This is the rigid middle of a side brush on a cleaning robot. Owners push the brush on from below and pull it off by hand. Datum: the spindle's axis, z up from the floor.

The spindle ends its round part at z 13.5. From there a 4.2 mm square runs down to z 5.8. Two springy barbs follow, 5.1 across, sloped both ways, ending at z 3.8. A felt washer lies on the hub at z 13.5. A fixed ring, 17 outside and 14.7 inside, hangs round the spindle down to z 10.4.

Rubber is moulded round the hub afterwards, from z 4 to 12.5 and 26.8 across, with three arms that carry bristles. A jam puts 0.1 N m through the joint. Keep 3 mm off the floor. Wet dust and hair are normal. Two per robot, so 600,000 a year.

The hub has to turn the rubber, take the square and let the barbs go again. It is moulded in ABS, stiff enough that only the spindle's barbs spring.

The socket is 4.4 wide at the top and about 4.2 at its lower end, where a ledge at z 5.8 catches the barbs. Below that a 7 mm bore gives them room. It is open at the bottom, so the two mould halves meet at the ledge and no slide is needed.

A 9 mm post round the socket passes up inside the fixed ring. Its thinnest wall, at the square's corners, is about 1.3 mm. The body is 21 across and ends at z 8.8, 1.6 below that ring. A groove round the post takes plastic out of the thick middle.

Six lugs, 3 mm wide, key the rubber. At 0.1 N m and a radius of 11.3 mm they share 9 N, 1.5 N each.

CAD program (FreeCAD, mm):

```python
"""Brush hub. The rigid middle of a side brush, with the socket and the ledge for the spindle's barbs."""

import math

import FreeCAD as App
import Part
from FreeCAD import Vector

DRAFT = 0.6


def square(side, z):
    h = side / 2
    return Part.makePolygon([Vector(-h, -h, z), Vector(h, -h, z), Vector(h, h, z), Vector(-h, h, z), Vector(-h, -h, z)])


def turned(*profile):
    """A profile (r, z) revolved about the Z axis; its seam lies at the rear."""
    points = [Vector(0, r, z) for r, z in profile]
    face = Part.Face(Part.makePolygon(points + points[:1]))
    return face.revolve(Vector(0, 0, 0), Vector(0, 0, 1), 360)


HUB_TOP, HUB_CATCH, SQUARE = 13.5, 5.8, 4.2
HUB_R, HUB_RIM, HUB_LUGS = 10.5, 8.8, (6, 8)


def brush_hub_body():
    body = turned((0, 3.2), (6, 3.2), (HUB_R, 4), (HUB_R, HUB_RIM), (0, HUB_RIM))
    low, high = HUB_LUGS
    lug = Part.makeBox(2.6, 3, high - low, Vector(HUB_R - 1, -1.5, low))
    lugs = [lug.rotated(Vector(0, 0, 0), Vector(0, 0, 1), 30 + 60 * k) for k in range(6)]
    return body.multiFuse(lugs).removeSplitter()  # key the rubber


hub = brush_hub_body()
hub = hub.cut(Part.makeCylinder(9, HUB_RIM - 6.6, Vector(0, 0, 6.6)))

height = HUB_TOP - 6.6
boss = Part.makeCone(4.5, 4.5 - height * math.tan(math.radians(DRAFT)), height, Vector(0, 0, 6.6))
hub = hub.fuse(boss).removeSplitter()

hub = hub.cut(Part.makeCylinder(3.5, HUB_CATCH - 3, Vector(0, 0, 3)))

side = SQUARE + 0.2
narrow = side - 2 * (HUB_TOP - HUB_CATCH) * math.tan(math.radians(DRAFT))
socket = Part.makeLoft([square(narrow, HUB_CATCH), square(side, HUB_TOP)], True, True)
hub = hub.cut(socket)

result = hub.removeSplitter()
Part.show(result)
```
